- Roof of a satellite model. It holds four folding wings, a solar module, an antenna and two lamps.
- Datum: centre, underside z = 0. Rail ends are at z = 7.
- Frame threads M2.5 below (±43, ±38); rails 8.5 square fill the corners of a 100 square. Under the ±y edges, a side frame's beam ends at z = 0 and joins each rail with a fillet of radius 1.6 above it.
- Each side: two spring strips 46.5 apart leave at 45.5 from the centre, rising 2°. They are 12.7 wide, curved to radius 15, hollow up. A jaw presses each from below, with an M2 screw 8.5 and a 2.4 locating hole 12.5 inward of the edge; the jaw ends at 14.5.
- A folded strip puts 24 N mm on its seat.
- Module 68 x 37 x 2 at (0, 18.2), on 0.5 foam, wires at x = ±25.
- Antenna at (21, -24), with a 20 x 20 x 2 can below it.
- Lamps 5 across, flange 5.8, at (-34, -5) and (-11.5, -5).
- 20 a year.

Eight curved seats, tilted 2° in four directions, would take many milling set-ups. Printing in PA12 powder makes them in one piece with the plate.

The plate is 91 mm square and 4.5 mm thick, with corners cut back 0.2 mm clear of the rails. Each seat is a convex saddle in a recess 13.5 mm wide, and it fills the strip's hollow. A 2 mm peg locates strip and jaw. A 3 mm hole beside it takes a threaded brass insert, since M2 threads in nylon would wear. The pull there is 24 N mm over the 6 mm to the jaw's inner end, or 4 N.

The module's pocket is 2.2 mm deep, so its face stands 0.3 mm proud, and 2.3 mm of floor remains away from the strips' seats. Two insert holes break into its edge, which I accept. The antenna's can has its own pocket. The lamps enter from below and stop on a shoulder.

The part in CadQuery (millimetres):

```python
"""Top plate."""

import cadquery as cq

BODY = 100
HEIGHT = 113.5
RAIL = 8.5
INNER = BODY / 2 - RAIL
FOOT = 7
DECK = HEIGHT - FOOT
CORNER_R = 1.6
LEAD_IN = 0.3
M25_CLEAR = 2.9
M2 = 2
INSERT_D = 3
INSERT_HOLE = 3.2
TOP, TOP_T, TOP_R = 91, 4.5, 1
PLAY = 0.2
PLATE_X, PLATE_Y = 43, 38
MODULE_Y = 18.2
MODULE_PROUD = 0.3  # as on the wings; two inserts and their screws end under the module's rim
FOAM_T = 0.5
LAMPS = [(-34, -5), (-11.5, -5)]
LAMP_D, LAMP_H, LAMP_PROUD = 5, 8.6, 5
LAMP_FLANGE = 5.8
LAMP_FLANGE_T = 1
LAMP_Z = TOP_T + LAMP_PROUD - LAMP_H
WIRE_HOLE = 4
ANTENNA_AT = (21, -24)
SHIELD, SHIELD_T = 20, 2  # amplifier can
MODULE_L, MODULE_W, MODULE_T = 68, 37, 2
PAD_PITCH = 50
TAPE_PITCH = 46.5
TAPE_T, TAPE_R = 0.1, 15
DIHEDRAL = 2
SADDLE_W = 13.5
BODY_GRIP, BODY_SCREW_X, PEG_X = 14.5, 8.5, 12.5  # from the top plate's edge
BODY_CLAMP_T = 2.5
ROOM_H = 1.5
TAPE_YS = [-TAPE_PITCH / 2, TAPE_PITCH / 2]
PH_PITCH = 2


def pins(ways, pitch=PH_PITCH):
    return [((k - (ways - 1) / 2) * pitch, 0) for k in range(ways)]


def hinge(k, z=DECK):
    """Where the tapes of wing k leave the top plate: x outward, z = 0 at their lowest line."""
    return cq.Location((0, 0, 0), (0, 0, 1), 90 * k) * cq.Location((TOP / 2, 0, z), (0, 1, 0), -DIHEDRAL)


def tape_hollow():
    """The section that fills a tape's hollow, as high as its edges."""
    return (
        cq.Sketch()
        .push([(0, ROOM_H / 2)])
        .rect(SADDLE_W, ROOM_H)
        .reset()
        .push([(0, TAPE_R + TAPE_T)])
        .circle(TAPE_R, mode="i")
        .reset()
    )


def body_saddle():
    """A convex seat for a tape under the top plate, with a peg for tape and clamp"""
    peg = (
        cq.Workplane(origin=(-PEG_X, 0, ROOM_H))
        .circle(M2 / 2)
        .extrude(-ROOM_H - BODY_CLAMP_T)
        .faces("<Z")
        .chamfer(LEAD_IN)
    )
    return (
        cq.Workplane("YZ", origin=(PLAY, 0, 0))
        .placeSketch(tape_hollow())
        .extrude(-BODY_GRIP - 2 * PLAY)
        .union(peg)
    )


saddle, seats = body_saddle(), [hinge(k, 0) * cq.Location((0, y, 0)) for k in range(4) for y in TAPE_YS]
outline = (
    cq.Sketch()
    .rect(TOP, TOP)
    .rarray(BODY, BODY, 2, 2)
    .rect(2 * (RAIL + PLAY), 2 * (RAIL + PLAY), mode="s")
    .reset()
    .vertices(">X or <X or >Y or <Y")
    .fillet(TOP_R)
    .reset()
)
corners = [
    cq.Location((x * INNER, y * (INNER + RAIL / 2 - PLAY), 0), (0, 1, 0), 45) for x in (-1, 1) for y in (-1, 1)
]
plate = (
    cq.Workplane(origin=(0, 0, TOP_T))
    .placeSketch(outline)
    .extrude(-TOP_T)
    # clears the side frames' fillets
    .cut(cq.Workplane().pushPoints(corners).box(2 * CORNER_R, RAIL, 2 * CORNER_R))
    .cut(
        cq.Workplane()
        .pushPoints([seat * cq.Location((-BODY_GRIP / 2, 0, 0)) for seat in seats])
        .box(BODY_GRIP + 2 * PLAY, SADDLE_W, 2 * ROOM_H)
    )
)
for seat in seats:
    plate = plate.union(saddle.val().moved(seat))

plate = (
    plate.intersect(cq.Workplane().placeSketch(outline).extrude(TOP_T, both=True))
    .cut(
        cq.Workplane()
        .pushPoints([seat * cq.Location((-BODY_SCREW_X, 0, 0)) for seat in seats])
        .cylinder(INSERT_HOLE, INSERT_D / 2, centered=(True, True, False))
    )
    .rarray(2 * PLATE_X, 2 * PLATE_Y, 2, 2)
    .hole(M25_CLEAR)
    .pushPoints([(0, MODULE_Y)])
    .rect(MODULE_L + 2 * PLAY, MODULE_W + 2 * PLAY)
    .cutBlind(-(MODULE_T + FOAM_T - MODULE_PROUD))
    .pushPoints([(x, MODULE_Y + y) for x, y in pins(2, PAD_PITCH)])
    .hole(WIRE_HOLE)
    # room for the amplifier and its lead
    .pushPoints([ANTENNA_AT])
    .rect(SHIELD + 2 * PLAY, SHIELD + 2 * PLAY)
    .cutBlind(-(SHIELD_T + PLAY))
    .pushPoints([ANTENNA_AT])
    .hole(WIRE_HOLE)
    .pushPoints(LAMPS)
    .hole(LAMP_D + PLAY)
    .cut(cq.Workplane().pushPoints(LAMPS).circle(LAMP_FLANGE / 2 + PLAY).extrude(LAMP_Z + LAMP_FLANGE_T))
)

result = plate
```
